A robot's control cabinet stands in its pedestal. This part closes the top, lets the cables out and carries a hot braking resistor.

Datum: the vertical axis of the cable bundle.

- Side walls: steel sheet, outer faces at X = -200 and 200 mm, running from Y = -320 to 400 mm. Removable end panels with foam seals close both ends.
- Cable bellows for a round hole of 110 mm at the datum; its groove is moulded to suit the sheet.
- Resistor: 4.5 kg, 310 x 150 mm, centred at X = 0, Y = 270 mm. Its feet take M4 screws at X = -165 and 165, Y = 210 and 330 mm, with no access from below.
- The resistor's lead neck, 25 mm across, goes down at X = 120, Y = 270 mm.
- Sealed to IP54, and earthed with the walls.
- 600 a year.

Everything here meets a flat sheet, so the roof is one: 400 x 720 mm, laser-cut from 4 mm S235. It is welded to the steel walls all along their edges. The seam keeps dust out and earths roof and walls together, with no gasket to age beside a hot resistor.

The thickness comes from the resistor's screws. They can't have nuts, and 4 mm gives an M4 thread one diameter deep.

There are two openings. The 110 mm hole takes the bellows' groove. The other is 25.5 mm, a close fit round the 25 mm lead neck. That still leaves a gap of up to 0.25 mm all round, which would miss IP54 if it stayed open. So the resistor is bedded on an unbroken ring of heat-proof silicone round this hole before its screws are tightened. Whoever changes the resistor cleans off the old ring and lays a new one. The corners have a radius of 6 mm.

The sheet is powder-coated after welding, because the heat would burn a coat put on before. Threads are masked.

CAD program (OpenSCAD, mm):

```openscad
// Cabinet roof.

$fn = 96;

eps = 0.5;

CABINET_X = 200;
CABINET_Y = [-320, 400];
CABINET_SHEET = 4;
CABINET_CORNER = 6;
ROOF_HOLE = 110;
RESISTOR_AT = [0, 270];  // on the roof, so that its heat stays outside; bedded on a ring of heat-proof silicone round its lead's hole
RESISTOR = [310, 150, 100];
RESISTOR_LEAD = [120, 0];
RESISTOR_LEAD_HOLE = 25.5;
RESISTOR_FEET = [RESISTOR[0] / 2 + 10, RESISTOR[1] / 2 - 15];
RESISTOR_THREAD = 4;

module corners(x, y) {
    for (a = [1, -1], b = [1, -1])
        translate([a * x, b * y]) children();
}

module cabinet_outline() {
    offset(r = CABINET_CORNER)
        offset(delta = -CABINET_CORNER)
            translate([-CABINET_X, CABINET_Y[0]])
                square([2 * CABINET_X, CABINET_Y[1] - CABINET_Y[0]]);
}

// A hole through the sheet
module drill(d) {
    translate([0, 0, -eps])
        cylinder(d = d, h = CABINET_SHEET + 2 * eps);
}

difference() {
    linear_extrude(CABINET_SHEET) cabinet_outline();

    drill(ROOF_HOLE);
    translate(RESISTOR_AT) {
        translate(RESISTOR_LEAD) drill(RESISTOR_LEAD_HOLE);
        corners(RESISTOR_FEET[0], RESISTOR_FEET[1]) drill(RESISTOR_THREAD);
    }
}
```
